In the nose of a cargo drone a cross frame ties the nose floor to two upright lengthwise webs. Heights are from the ground and widths from the centre line. The floor's top is at 331 mm. The webs are 3 mm thick, stand 95 to 98 mm out on each side, and reach up to about 376 mm; each is slotted from 352 mm upward to receive the frame. A removable cowl closes over it, 264 mm wide outside at height 328 and 425 mm high at the centre, with stiffeners that reach 6 mm in from its outer surface. A sensor lead passes through the middle. Two pod latches just ahead pull down on the floor with about 90 N each in a hard landing. One per aircraft, twenty a year.

A flat frame under light load, twenty times a year, is a job for 3 mm birch plywood cut by laser: no tool, and the slots come out to size for bonding.

The outline follows the cowl's section 6.5 mm inside its surface, so the cowl lifts off past the frame without catching its stiffeners. The lower edge is straight and stands on the floor. Two slots 3.3 mm wide run from that edge up to 352 mm and meet the slots of the webs in a half lap. Frame and webs thus hold each other square while the glue sets, with 0.15 mm for it on each face. A window 140 mm wide with 14 mm corners takes out weight and lets the lead through. It starts 12 mm above the floor and stops 26 mm below the body's top line, which leaves a closed ring.

The part in build123d (millimetres):

```python
"""Nose bulkhead, drawn flat: x is the width from the centre line, y the height from the ground, and z runs aft through the sheet."""

import functools
import math
from bisect import bisect
from itertools import accumulate
from build123d import *

SIDES = (-1, 1)
BOND = 0.15
SEAM = 328  # height of the joint between fuselage and pod
SKIN = 1
DRAFT = 4
FULLNESS = (2.7, 3.6)  # of the section above and below the seam; 2 is an ellipse
COWL_X, DECK_X, CONE_X = -556, 430, 810  # where the shell's pieces meet
HULL = [  # x, half width, bottom, top
    (-955, 10, 316, 336), (-948, 34, 283, 352), (-925, 68, 228, 376), (-875, 104, 176, 400), (-790, 135, 139, 428), (-680, 155, 122, 457),
    (-570, 165, 118, 479), (-430, 170, 117, 496), (-300, 170, 117, 502), (100, 170, 117, 502), (250, 169, 117, 498), (350, 167, 118, 494),
    (450, 161, 127, 489), (550, 150, 153, 484), (680, 127, 208, 475), (CONE_X, 95, 272, 459), (840, 87, 287, 455)]
STRINGER = (2.5, 5)
PLY = 3
PLY_SLOT = PLY + 2 * BOND
FLOOR_TOP = SEAM + PLY
FRAME_GAP = 0.2  # between the frames and the skin
WEB_Y = 95
LAP_Z = 385
NOSE_LAP_Z = 352
BULKHEAD_X = {"nose": -800, "front": COWL_X + 1, "battery": -310, "middle": 150, "rear": DECK_X - 1 - PLY, "tail": 666}
LONGERON, LONGERONS = 10, ((148, 362), (120, 430))
PIVOTS = {"front": (-720, 0, 331), "rear": (525, 0, 438)}
PLUG_Y = {"front": 74, "rear": 40}
PLUG_Z = 385
PLUG_HOLE = 28


def section(x, half, z0, z1, mid, fullness=FULLNESS, draft=DRAFT, side=0, wall=0.0):
    """The outline across x, widest at mid; side 1 or -1 gives only what lies above or below mid. Inside a wall the corners fill out, to keep it even."""
    edges = []
    for high, power in zip((z1 - mid, z0 - mid), fullness):
        lean = math.tan(math.radians(draft)) * abs(high)
        turns = [k * math.pi / 400 for k in range(401)]
        unit = [(math.copysign(abs(math.cos(t)) ** (2 / power), math.cos(t)), abs(math.sin(t)) ** (2 / power) if 0 < k < 400 else 0) for k, t in enumerate(turns)]
        fine = [((half - lean * v) * u, abs(high) * v) for u, v in unit]
        for k, (a, b, (u, v)) in enumerate(zip(fine[:], fine[2:], unit[1:]), 1):
            ny, nz = (b[1] - a[1]) / math.dist(a, b), (a[0] - b[0]) / math.dist(a, b)
            fill = wall * (u * ny + v * nz - 1)
            fine[k] = (fine[k][0] + fill * ny, fine[k][1] + fill * nz)
        run = [0, *accumulate(math.dist(a, b) for a, b in zip(fine, fine[1:]))]
        points = [Vector(x, y, mid + math.copysign(z, high)) for y, z in (between(fine, run, run[-1] * k / 12) for k in range(13))]
        ways = [Vector(0, -lean, way * high).normalized() * (run[-1] / 12) for way in (1, -1)]
        edges.append(Edge.make_spline(points, ways, parameters=list(range(13)), scale=False))
    return Wire([edges[side < 0], Edge.make_line((x, -half, mid), (x, half, mid))] if side else edges)


def between(rows, keys, key):
    """The row at key, on the straight line between its neighbours."""
    k = min(max(bisect(keys, key) - 1, 0), len(rows) - 2)
    share = (key - keys[k]) / (keys[k + 1] - keys[k])
    return [a + (b - a) * share for a, b in zip(rows[k], rows[k + 1])]


def even(rows, count):
    """Rows at even steps, on curves that pass through the given ones and never overshoot them."""
    steps = [math.hypot(b[0] - a[0], max(abs(v - u) for u, v in zip(a[1:4], b[1:4]))) for a, b in zip(rows, rows[1:])]
    rates = [[(v - u) / h for u, v in zip(a, b)] for a, b, h in zip(rows, rows[1:], steps)]
    slopes = [rates[0], *([2 * p * q / (p + q) if p * q > 0 else 0 for p, q in zip(a, b)] for a, b in zip(rates, rates[1:])), rates[-1]]
    out = []
    for i in range(count):
        s, k = i * sum(steps) / (count - 1), 0
        while k < len(steps) - 1 and s > steps[k]:
            s, k = s - steps[k], k + 1
        t, h = s / steps[k], steps[k]
        out.append([(1 + 2 * t) * (1 - t) ** 2 * a + t * (1 - t) ** 2 * h * p + t * t * (3 - 2 * t) * b + t * t * (t - 1) * h * q
                    for a, b, p, q in zip(rows[k], rows[k + 1], slopes[k], slopes[k + 1])])
    return out


def inset(rows, wall):
    """The rows of the room inside a wall."""
    out = []
    for k, row in enumerate(rows):
        a, b = rows[max(k - 1, 0)], rows[min(k + 1, len(rows) - 1)]
        side, bottom, top = (wall * min(math.hypot(1, (b[i] - a[i]) / (b[0] - a[0])), 3) for i in (1, 2, 3))
        out.append([row[0], row[1] - side, row[2] + bottom, row[3] - top, *row[4:]])
    return out


@functools.cache
def hull_row(x, wall=0.0):
    rows = inset(even(HULL, 400), wall)
    return between(rows, [row[0] for row in rows], x)


def hull_outline(x, side, wall):
    """The skin's section at x, as a face on the drawing plane."""
    return Plane.YZ.offset(x).to_local_coords(Face(section(*hull_row(x, wall), SEAM, side=side, wall=wall)))


def window(x0, x1, y0, y1, radius=10):
    with BuildSketch() as shape:
        with Locations(((x0 + x1) / 2, (y0 + y1) / 2)):
            RectangleRounded(abs(x1 - x0), abs(y1 - y0), radius)
    return shape.sketch


name = "nose"

x = BULKHEAD_X[name]
narrow = min((x, x + PLY), key=lambda at: hull_row(at)[1] + hull_row(at)[3])
top, lap = hull_row(narrow)[3], NOSE_LAP_Z if name == "nose" else LAP_Z
with BuildPart() as bulkhead:
    with BuildSketch():
        add(hull_outline(narrow, 1, SKIN + FRAME_GAP + (0 if COWL_X < x < DECK_X else STRINGER[1] + 0.3)))
        with Locations((0, FLOOR_TOP)):
            Rectangle(400, 20, align=(Align.CENTER, Align.MAX), mode=Mode.SUBTRACT)
        with Locations([(side * (WEB_Y + PLY / 2), lap) for side in SIDES]):
            Rectangle(PLY_SLOT, 80, align=(Align.CENTER, Align.MAX), mode=Mode.SUBTRACT)
        if COWL_X < x < DECK_X:
            with Locations([(side * y, z) for y, z in LONGERONS for side in SIDES]):
                Circle(LONGERON / 2 + BOND, mode=Mode.SUBTRACT)
            add([window(side * 108, side * 134, 343, 412) for side in SIDES], mode=Mode.SUBTRACT)
        if name in PIVOTS:
            with Locations([(side * PLUG_Y[name], PLUG_Z) for side in SIDES]):
                Circle(PLUG_HOLE / 2 + 0.1, mode=Mode.SUBTRACT)
        windows = {"nose": [window(-70, 70, 343, top - 26, 14)], "tail": [window(-76, 76, 345, top - 34, 16)],
                   "front": [window(-50, 50, 345, top - 20, 18), *(window(side * 66, side * 90, 406, 436, 6) for side in SIDES)],
                   "battery": [window(-88, 88, 345, top - 36, 14)], "middle": [window(-88, 88, 345, 446, 14), window(-103, 103, 463, 520, 8)],
                   "rear": [window(-88, 88, 407, 456, 8), window(-84, 84, 341, 363, 10)]}
        add(windows[name], mode=Mode.SUBTRACT)
    extrude(amount=PLY)

result = bulkhead.part
```
